Design the fixed pin on which a lift linkage's cross shaft swings through 39° at each lift. The pin is held in two plates, each 15 mm thick, with 30 mm reamed holes; their outer faces are 160 mm apart, but after welding that width may be up to 4 mm greater. Between them turns a 128 mm long tubular shaft with a PTFE-lined bush at each end, 30 mm in bore and 30 mm long. Each end of the pin carries up to 16 kN. It has to come out from the side for service, in a truck used indoors among lint. Both plates belong to the fork frame; in the truck, a fixed wall stands 20 mm outside the plate nearer the truck's side. The yearly quantity is 300, two for each truck.

The load reaches the pin through the bushes, about 23.5 mm from the middle of each plate. That bends it with 16 kN × 23.5 mm = 0.38 kN m, or 143 MPa at 30 mm diameter. The bushes see 16,000 / (30 × 30) = 18 MPa.

I turn the pin from 42CrMo4, harden it and grind it to 29.95 mm, because the lined bushes need a hard, smooth journal. It is 174 mm long, straight, with chamfered ends, so it can be pushed out from either side once the fork frame is out of the truck. In the truck it can't: the wall 20 mm outside the outer plate blocks its way and leaves too little room to work on the outer circlip. So the need for service is missed, and the wall must change, not the pin. It needs a notch 50 mm high, open to its rear end and opposite the pin when the forks are half lowered; the circlip, spread over the pin, is about 30 + 2 × 5 = 40 mm across. With the truck's side cover off and the forks propped at that height, the pin can then come out through the notch.

A circlip groove of 28.6 mm near each end holds it. The grooves are set 2.4 mm outside each plate's nominal face. Shim rings fill that space, 2 mm a side at the nominal width and fewer when the weldment comes out wide. One pin length therefore suits every frame.

The part in FreeCAD (millimetres):

```python
"""Shaft pin."""

import FreeCAD as App
import Part
from FreeCAD import Vector

FORK_Y = 200
FORK_W = 160
FRAME_Y = FORK_Y + FORK_W / 2
SHAFT_PIN = 30
SHAFT_LUG_Y = 120
PIN_PLAY, PIN_FLOAT, PIN_END = 0.05, 0.4, 3.5
CIRCLIPS = {16: (15.2, 1, 2.2, 3.7), 20: (19, 1.2, 2.6, 4), 30: (28.6, 1.5, 3.5, 5)}  # DIN 471: groove, thickness, ring width, lug


def mirrored(points):
    """Half an outline and its mirror image about the first axis."""
    return [*points, *[(p[0], -p[1]) for p in reversed(points)]]


def turned(points):
    """Half section about z, as (diameter, z)."""
    corners = [Vector(p[0] / 2, 0, p[1]) for p in points]
    return Part.Face(Part.makePolygon([*corners, corners[0]]))


PINS = {  # diameter, grip
    "Shaft pin": (SHAFT_PIN, FRAME_Y - SHAFT_LUG_Y),
}
PIN_SHIMS = {"Shaft pin": 2}


def grooved_pin(d, half, groove_d, groove_at, groove_w):
    end = [(d, groove_at), (groove_d, groove_at), (groove_d, groove_at + groove_w), (d, groove_at + groove_w), (d, half - 0.5), (d - 1, half), (0, half)]
    return turned(mirrored(end)).revolve(Vector(0, 0, 0), Vector(0, 0, 1), 360)


name = "Shaft pin"

d, grip = PINS[name]
groove_d, t = CIRCLIPS[d][:2]
half = grip / 2 + PIN_SHIMS[name]

result = grooved_pin(d - PIN_PLAY, half + t + PIN_END, groove_d, half + PIN_FLOAT, t + 0.1)
Part.show(result)
```
